- Holds a drone's top plate 21.5 mm above its deck.
- An M3 screw enters each end on the axis and reaches 5.5 mm in.
- Takes about 25 N of compression when the battery bears down at full thrust, plus knocks in rental use.
- Soft moulded fittings push over these posts from the end.
- A circuit board's edge passes 3.3 mm from the axis.
- 4,000 a year.

A round post does all of this, turned from 6061-T6 bar, with a knurled band in the middle to hold it by. The program leaves the post smooth, so the drawing must call for the knurl, 6 mm long. At 5 mm diameter it leaves 1 mm of wall round the M3 thread and 0.8 mm to the board's edge. Compression is trivial: 25 N over 12.6 mm² is 2 MPa.

Each end is tapped 7 mm deep, 1.5 mm more than the screw needs, so the screw clamps the plate before it runs out of thread. The tapping drill goes right through, which lets chips and air out. Both ends are the same, so the post can't be fitted upside down. Chamfers of 0.25 mm help the soft fittings over the ends.

The part in CadQuery (millimetres):

```python
"""Standoff."""

import cadquery as cq

STANDOFF_L, STANDOFF_D, STANDOFF_EDGE, STANDOFF_TAP = 21.5, 5, 0.25, 7

result = (
    cq.Workplane("XY")
    .circle(STANDOFF_D / 2)
    .extrude(STANDOFF_L)
    .edges("%CIRCLE")
    .chamfer(STANDOFF_EDGE)
    .faces(">Z")
    .workplane()
    .hole(2.5)
    .faces(">Z")
    .workplane()
    .hole(3, STANDOFF_TAP)
    .faces("<Z")
    .workplane()
    .hole(3, STANDOFF_TAP)
)
```
